The last gear stage of our truck's drive sits inside the wheel. A 17-tooth pinion of module 1.5, 20 mm wide, runs 52.5 mm off the wheel's axis and has to turn the wheel 5.1 times slower than itself.

The gear you design fits a 170 mm bore in the wheel's hub. Take the floor of that bore as datum: the hub's end face is 14 mm out, and a fixed sheet-steel shield lies 22 mm out. A rubber V-ring for a 170 mm shaft must sit between hub face and shield, turn with the wheel and seal against the shield. The hub has six M6 threads on a 154 mm circle.

The highest torque at the wheel is 217 N m, in an emergency stop. The gears run in grease. Quantity is 300 a year.

A ratio of 5.1 on 17 teeth gives 87, and (87 − 17) × 1.5/2 = 52.5 matches the centre distance. The teeth are internal and 20 wide, like the pinion's. In an emergency stop they pass 217/0.065 = 3.3 kN, so I take 42CrMo4 and harden the teeth by induction.

The outside is 169.86 and centres the ring in the hub's bore. Being 20 wide in a bore 14 deep, the ring stands 6 proud, and the V-ring is stretched over that part. A gap of 2 stays open to the shield.

Six M6 screws hold it. Their heads are sunk 6.5, because the shield leaves no room for them. At their radius the torque needs 2.8 kN of friction, a small part of what six tight screws give. About 4.4 of steel stays between the head recesses and the tooth roots. The blank is turned, then the teeth are cut.

The model, in build123d:

```python
"""Ring gear. z runs along the wheel's axis: the floor of the hub's bore is at z = -14, and hub face and shield lie from there toward -z."""

from math import acos, cos, degrees, pi, radians, sin, tan
from build123d import *

SLOW_MODULE = 1.5
RING_TEETH = 87
RING_Z = -34
RING_W = 20
RING_D = 170
BACKLASH = 0.08
REGISTER_PLAY = 0.14
RING_SCREWS = (77, 6)
SIDES = (1, -1)
CLEAR = {3: 3.4, 4: 4.5, 5: 5.5, 6: 6.6, 8: 9}  # ISO 273 clearance holes
SUNK = {5: 5.5, 6: 6.5, 8: 8.5}  # counterbore depths


def polar(r, angle, about=(0, 0)):
    return about[0] + r * cos(radians(angle)), about[1] + r * sin(radians(angle))


def ring_of(r, count, start=0):
    return [polar(r, start + 360 * k / count) for k in range(count)]


def outline(points, plane=Plane.XY):
    """A polygon; a third number rounds that corner."""
    with BuildSketch(plane) as sketch:
        with BuildLine():
            Polyline([p[:2] for p in points], close=True)
        make_face()
        for u, v, r in (p for p in points if len(p) == 3):
            fillet(sketch.vertices().sort_by_distance((u, v, 0))[0], r)
    return sketch.sketch


def half_section(*points):
    """Half of a round piece as (radius, z); a third number chamfers that corner."""
    corners = []
    for before, here, after in zip(points[-1:] + points[:-1], points, points[1:] + points[:1]):
        at = Vector(here[:2])
        corners += [at + (Vector(p[:2]) - at).normalized() * here[2] for p in (before, after)] if len(here) == 3 else [at]
    return outline([(p.X, p.Y) for p in corners], Plane.XZ)


def circles(plane, d, places):
    with BuildSketch(plane) as sketch:
        with Locations(*places):
            Circle(d / 2)
    return sketch.sketch


def gear_outline(module, teeth, z=0, internal=False):
    """20 degree involute teeth, one of them on +x; for an internal gear, the hole."""
    pitch = module * teeth / 2
    base, tip, root = pitch * cos(radians(20)), pitch + module * (1.25 if internal else 1), pitch - module * (0.85 if internal else 1.25)
    involute = lambda r: degrees(tan(acos(base / r)) - acos(base / r))
    half = lambda r: degrees((pi * module / 2 + (BACKLASH if internal else -BACKLASH)) / 2 / pitch) + involute(pitch) - involute(max(r, base))
    start = max(root, base)
    radii = (start, 0.6 * start + 0.4 * tip, tip)
    edges = []
    for k in range(teeth):
        a, b = 360 * k / teeth, 360 * (k + 1) / teeth
        for s in SIDES:
            edges.append(Edge.make_three_point_arc(*[polar(r, a + s * half(r)) for r in radii]))
            if root < base:
                edges.append(Edge.make_line(polar(root, a + s * half(root)), polar(base, a + s * half(base))))
        edges.append(Edge.make_three_point_arc(*[polar(tip, a + s * half(tip)) for s in (-1, 0, 1)]))
        edges.append(Edge.make_three_point_arc(polar(root, a + half(root)), polar(root, (a + b) / 2), polar(root, b - half(root))))
    return Pos(0, 0, z) * Face(Wire(edges))


rim = (RING_D - REGISTER_PLAY) / 2
with BuildPart() as part:
    revolve(half_section((0, RING_Z), (rim, RING_Z, 0.5), (rim, RING_Z + RING_W, 1), (0, RING_Z + RING_W)), Axis.Z)
    extrude(gear_outline(SLOW_MODULE, RING_TEETH, RING_Z, internal=True), RING_W, dir=(0, 0, 1), mode=Mode.SUBTRACT)
    with Locations(ring_of(*RING_SCREWS)):
        Hole(CLEAR[6] / 2)
    extrude(circles(Plane.XY.offset(RING_Z), 11, ring_of(*RING_SCREWS)), SUNK[6], mode=Mode.SUBTRACT)

result = part.part
```
